Design the outer side wall of a small rover's frame. It carries the outboard bearing of two wheel axles and covers a chain bay. Measure from the wall's centre.

- End plates, 3.04 thick, stand against it at ±204.96 mm along; they take tabs up to 20 mm high at mid-height.
- A top plate, 3.04 thick, lies 25.4 above the centre and a floor 25.4 below. The top plate has slots for tabs 20 mm long, centred at 0 and ±110 along.
- Bearings: 28.575 mm outside, 31.12 mm flange on the outboard face, centred at ±178 on the middle line. Each brings up to 1,800 N. They must line up with a second wall 35 mm inboard.
- Behind the wall sit two motors, centred at ±97.2. Each has four M4 cap screws, 7 mm heads with 9 mm washers, 17.5 mm ahead, behind, above and below its centre. A straight key must reach them from outside, and the openings will be plugged with 16.5 mm heads.
- Gravel and splashes. 50 a year.

The wall is flat, so it is laser-cut from 3.04 mm 5052-H32, which welds well. Tabs at both ends and three along the top hold it in place while the frame is welded.

Welding pulls the sheet, so the two bearing seats get their final 28.59 mm only afterwards, bored in line with the inboard wall. A 0.3 mm chamfer on the outboard edge leads the bearing in. The load spreads over the 28.6 x 2.74 mm that remain, about 23 MPa.

Eight 13 mm holes give the key its way to the motor screws. Those ahead and behind are centred on their screws. Those above and below sit 15.5 mm from the motor's centre instead of 17.5: on centre they would leave 1.4 mm of metal at the edge, and the plug's head would overhang it. Moved in, they leave 3.4 mm, and a 9 mm washer still just passes.

CAD program (FreeCAD, mm):

```python
"""Outer rail."""

import math
import FreeCAD as App
import Part
from FreeCAD import Vector

WHEELBASE = 356
PLATE = 3.04
FRAME_L = 416
RAIL_H = 50.8
RAIL_L = FRAME_L - 2 * PLATE
TAB = 20
RAIL_TABS = (-110, 0, 110)
MOTOR_PCD = 35
KEY_HOLE, KEY_HOLE_Z = 13, 15.5  # a hexagon key's way to each motor screw
CENTRES = 80.8  # motor to axle, with the chain taut
MOTOR_Y = WHEELBASE / 2 - CENTRES
SEAT_D, SEAT_LEAD = 28.59, 0.3  # H7 on the bearing's outer ring


def rail_blank():
    """Outline of a rail with its tabs and bearing seats."""
    x, y, end, t = RAIL_L / 2, RAIL_H / 2, FRAME_L / 2, TAB / 2
    points = [(-x, -y), (x, -y), (x, -t), (end, -t), (end, t), (x, t), (x, y)]
    for tab in reversed(RAIL_TABS):
        points += [(tab + t, y), (tab + t, y + PLATE), (tab - t, y + PLATE), (tab - t, y)]
    points += [(-x, y), (-x, t), (-end, t), (-end, -t), (-x, -t), (-x, -y)]
    blank = Part.Face(Part.makePolygon([Vector(px, py, 0) for px, py in points]))
    for seat_x in (-WHEELBASE / 2, WHEELBASE / 2):
        seat = Part.Face(Part.Wire(Part.makeCircle(SEAT_D / 2, Vector(seat_x, 0, 0))))
        blank = blank.cut(seat).Faces[0]
    return blank


def seat_edges(rail):
    """The bearing seats' edges on the outboard face."""
    return [
        e for e in rail.Edges
        if isinstance(e.Curve, Part.Circle)
        and math.isclose(e.Curve.Radius, SEAT_D / 2)
        and abs(e.CenterOfMass.z - PLATE) < 1e-4
    ]


rail = rail_blank().extrude(Vector(0, 0, PLATE))
rail = rail.makeChamfer(SEAT_LEAD, seat_edges(rail))

holes = []
for motor_x in (-MOTOR_Y, MOTOR_Y):
    for dx, dy in (
        (-MOTOR_PCD / 2, 0),
        (MOTOR_PCD / 2, 0),
        (0, -KEY_HOLE_Z),
        (0, KEY_HOLE_Z),
    ):
        holes.append(Part.makeCylinder(KEY_HOLE / 2, PLATE + 2, Vector(motor_x + dx, dy, -1)))
rail = rail.cut(holes)

result = rail
Part.show(result)
```
